- Role: one of the equal lengths that, joined end to end, form the outer helix of a water heater.
- Datum: the heater's axis, at the helix's lower end.
- The whole helix rises 487 mm, right-handed. Its upper end is 330 degrees round from the lower, plus any number of full turns.
- The pipes that join it at both ends are 1/2 inch nominal, 21.3 mm outside.
- Radial room: a sleeve inside at radius 135 mm, a fibre liner outside at 168 mm. Three upright flat bars, 20 mm wide and 4 mm thick, between helix and liner carry the turns.
- Water: 15.1 L/min at 276 bar, tested at 1.5 times that. Burner gas outside.
- Every joint is made after winding and must be reached all round.
- Pipe comes in 6 m bars. 1,000 heaters a year.

The pressure sets the wall and the joints set the pitch. I take seamless steel pipe, 21.3 x 3.7 mm. Mean hoop stress is 27.6 x 17.6 / 7.4 = 66 MPa in use and 98 MPa on test, against a yield of 240 MPa.

A centreline radius of 150 mm leaves 4.3 mm to the sleeve and 3.0 mm between the bars' edges and the liner.

Thirteen full turns and 330 degrees over 487 mm give a pitch of 35 mm, so 13.7 mm stay open between turns for a TIG torch. One more turn would add 0.9 m of pipe but cut that to about 11 mm.

The helix takes 13.1 m of pipe. Two lengths would be 6.6 m each, longer than a bar, so there are three of 4.4 m, each turning 1,670 degrees. Both ends are bevelled by 2 mm for a full-penetration butt weld.

The part in FreeCAD (millimetres):

```python
"""Outer coil."""

import math

import FreeCAD as App
import Part
from FreeCAD import Vector

PIPE_D = 21.3
PIPE_WALL = 3.7
PIPE_BEVEL = 2
COIL_PITCH = 35
OUTER_R = 150
OUTER_TURN = 1670


def is_plane(face):
    return isinstance(face.Surface, Part.Plane)


def bevel(part):
    """Both ends of a pipe, for a full-penetration butt weld."""
    ends = [face for face in part.Faces if is_plane(face)]
    return part.makeChamfer(PIPE_BEVEL, [end.OuterWire.Edges[0] for end in ends])


def sweep_circle(path, radius):
    circle = Part.makeCircle(radius, Vector(r, 0, 0), Vector(0, 1, 0))
    return path.makePipeShell([Part.Wire(circle)], True, True)


r = OUTER_R
turn = OUTER_TURN

count = math.ceil(turn / 180)
step, rise = turn / count, turn / count / 360 * COIL_PITCH
path = Part.Wire(Part.makeHelix(COIL_PITCH, rise, r).Edges)
half_turn = sweep_circle(path, PIPE_D / 2).cut(sweep_circle(path, PIPE_D / 2 - PIPE_WALL))

faces = []
for k in range(count):
    piece = half_turn.copy()
    piece.Placement = App.Placement(
        Vector(0, 0, k * rise), App.Rotation(Vector(0, 0, 1), k * step)
    )
    faces.extend(piece.Faces)
ends = sorted((face for face in faces if is_plane(face)), key=lambda face: face.CenterOfMass.z)
walls = [face for face in faces if not is_plane(face)]

shell = Part.makeCompound([ends[0], ends[-1], *walls])
shell.sewShape()
result = bevel(Part.makeSolid(shell.Shells[0]))
Part.show(result)
```
